A shifter's display needs a hand that shows eight gears on a scale. Taking the hand's own pivot as origin and the underside of the shifter's deck as z = 0, it turns in a 3 mm hole from z = 0 to 6 under a stop at z = 8.4, and 6 mm from the pivot, 143° round from the hand, it follows a cam between z = −3.3 and −0.3 through a 3.4 mm slot, pressed on by a light spring, so that the whole range turns it 30°. The scale's top lies at z = 20.3 with marks at 43.3 mm radius, fixed ribs begin at 44.9 mm, and on the way the hand must pass over an arch of 13.2 mm radius whose axis is 45 mm from the pivot at z = 6; 500,000 are wanted a year, and nobody will oil them.

Acetal runs dry in the deck's hole and, under a light spring, on the cam, and one moulding in red can form hand, axle and follower together, so nothing has to be aligned at assembly.

The axle is 2.92 mm thick and 5.9 mm long. Its 0.08 mm of play lets the tip drop 0.08/5.9 x 44 = 0.6 mm, and the tip runs 0.9 mm above the scale, so it stays clear. The hub ends at z = 8.2, 0.2 mm below the stop.

From the hub the arm climbs over the arch, then runs level to 44 mm radius, 0.9 mm short of the ribs. It narrows from 2.2 mm to about 1.2 mm, which keeps it light and makes the tip easy to read against the marks.

The follower is a pin about 2.4 mm thick, slightly tapered for the mould, with 0.5 mm of room on each side in its slot.

CAD program (CadQuery, mm):

```python
"""Pointer."""

from math import cos, radians, sin, tan
import cadquery as cq


def polar(r, angle, *corner):
    return (r * cos(radians(angle)), r * sin(radians(angle)), *corner)


FLANGE_Z = -3.3
PIVOT_D = 3
POINTER_Z = 6
POINTER_AT = -93
TAIL, TAIL_AT, FOLLOWER_D, POINTER_TOP, PIVOT_BOSS_D = 6, 50, 2.4, 8.2, 5.2
POINTER_ARM = [(1.8, POINTER_Z), (7, POINTER_Z), (26, 13.3), (35.5, 21.2), (44, 21.2), (44, 22.2), (34.6, 22.2), (25, 15.2), (7, 8), (1.8, 8)]


def boss(at, d, z0, z1, draft):
    """A round boss, peg or core pin that narrows from z0 to z1."""
    return (
        cq.Workplane("XZ", origin=(*at, 0))
        .polyline([(0, z0), (d / 2, z0), (d / 2 - abs(z1 - z0) * tan(radians(draft)), z1), (0, z1)])
        .close()
        .revolve(360, (0, 0, 0), (0, 1, 0))
    )


pin = polar(TAIL, TAIL_AT - POINTER_AT)

plan = cq.Workplane("XY").polyline([(0, -1.5), (45, -0.6), (45, 0.6), (0, 1.5)]).close().extrude(25)
arm = cq.Workplane("XZ").polyline(POINTER_ARM).close().extrude(1.1, both=True).intersect(plan)

# hub and axle
hub = cq.Workplane("XY", origin=(0, 0, POINTER_Z)).circle((PIVOT_BOSS_D - 0.2) / 2).extrude(POINTER_TOP - POINTER_Z)
axle = cq.Workplane("XY", origin=(0, 0, 0.1)).circle((PIVOT_D - 0.08) / 2).extrude(POINTER_Z - 0.1)

tail = (
    cq.Workplane("XY", origin=(pin[0] / 2, pin[1] / 2, POINTER_Z))
    .slot2D(TAIL + 3.2, 3.2, TAIL_AT - POINTER_AT)
    .extrude(1.5)
)
follower = boss(pin, FOLLOWER_D + 0.1, POINTER_Z, FLANGE_Z + 0.8, 0.55)

result = arm.union(hub).union(axle).union(tail).union(follower)
```
